Design the visible body of a wheelchair's left armrest. Datum: the armrest's lower rear corner, on its own middle plane; x forward, z up.

Inside is an aluminium core, 20 thick (25 behind x 76), its middle 7 inboard. It runs from x 18 to 290 with its underside at z 2.5. Its top lies at z 22, but rises to z 57 from x 18 to 76, and to z 62 as a prop from x 184 to 204. Its underside has M4 threads at x 110 and 215. The body goes on from the front, after the core is fixed.

A separate cap closes the rear and meets this part at x 16, with a section 48 wide and about 64 high, edges rounded to 7. Its rim enters by 2.

A rider pushing up puts 760 N on top at x 250, leaning 15° outward. Hands rest here for hours. 20 a year, painted, without tooling money.

Nearly all the load should pass to the core's prop, so the shape starts there. The roof is solid from x 76 to 255, down to 0.2 above the prop, which makes it about 6.6 thick at that point. The push lands 46 ahead of the prop, and the closed box of roof and walls bridges that. It also leans outward with 197 N. A lug under the roof hooks down 4.5 on the prop's inboard side and takes that.

Elsewhere the wall is 2.5. A hollow body with a solid roof and a lug would need a costly mould, so at 20 a year it is printed in PA12. I estimate 26 MPa in the nylon against 48, to be proved by a load test.

The outside continues the cap's section to a rounded nose near x 302, rising gently to the front. The rear end is open, and its lower lip is cut away so that the core can pass. Two 4.5 holes underneath take the screws, out of the hands' way.

CAD program (CadQuery, mm):

```python
"""Left armrest shell, drawn in side view from the brief's datum: x forward, y up and z inboard."""

import cadquery as cq

CLEAR = {3: 3.4, 4: 4.5, 5: 5.5, 6: 6.6, 8: 9, 10: 10.5, 12: 12.4}
SKIN = 2.5  # wall of the printed covers
ROD_AT = 243
ARM_AT = 250
ARM_W = 48
ARM_EDGE = 7
CAP_L = 16
ARM_OUTLINE = [(0, 0, 22), (300, 0, 30), (303, 71, 20), (0, 65, 10)]
CORE_T = 20
CORE_Y = ROD_AT - ARM_AT
TOWER_X = (18, 76)
PROP_TOP = 62
PROP_X = (184, 204)
PAD_X, PAD_PLAY, PAD_LUG = (TOWER_X[1], 255), 0.2, 4.5  # the shell's roof is solid over the core's prop, and a lug bears on the prop's inner side
SHELL_SCREWS = (110, 215)
BALL_Z = 94


def block(x, y, z):
    """A box between the limits given on each axis."""
    return cq.Workplane("XY", origin=(x[0], y[0], z[0])).box(
        x[1] - x[0], y[1] - y[0], z[1] - z[0], centered=False
    )


def armrest_form(inset):
    half = ARM_W / 2 - inset
    form = (
        cq.Workplane("XY", origin=(0, 0, -half))
        .polyline([corner[:2] for corner in ARM_OUTLINE])
        .close()
    )
    if inset:
        form = form.offset2D(-inset, "intersection")
    form = form.extrude(2 * half)
    for x, y, radius in ARM_OUTLINE:
        corner = cq.selectors.NearestToPointSelector((x, y, 0))
        form = form.edges("|Z").edges(corner).fillet(radius - inset)
    return form.faces("|Z").edges().fillet(ARM_EDGE - inset)


def armrest_shell():
    """The right-hand form, mirrored below into the left shell; it slides over the core from the front."""
    room = (
        armrest_form(SKIN)
        .cut(block(PAD_X, (PROP_TOP + PAD_PLAY, BALL_Z), (-ARM_W, ARM_W)))
        .cut(block(PROP_X, (PROP_TOP - PAD_LUG, BALL_Z), (-ARM_W, CORE_Y - CORE_T / 2 - PAD_PLAY)))
    )
    way_in = block(
        (CAP_L, ARM_OUTLINE[0][2]), (SKIN, ARM_EDGE), (ARM_EDGE - ARM_W / 2, ARM_W / 2 - ARM_EDGE)
    )  # way in for the core
    screws = (
        cq.Workplane("XZ", origin=(0, 0, CORE_Y))
        .pushPoints([(x, 0) for x in SHELL_SCREWS])
        .circle(CLEAR[4] / 2)
        .extrude(-2 * SKIN)
    )
    return (
        armrest_form(0)
        .cut(room)
        .cut(block((-CAP_L, CAP_L), (-BALL_Z, BALL_Z), (-ARM_W, ARM_W)))
        .cut(way_in)
        .cut(screws)
    )


result = armrest_shell().mirror("XY")
```
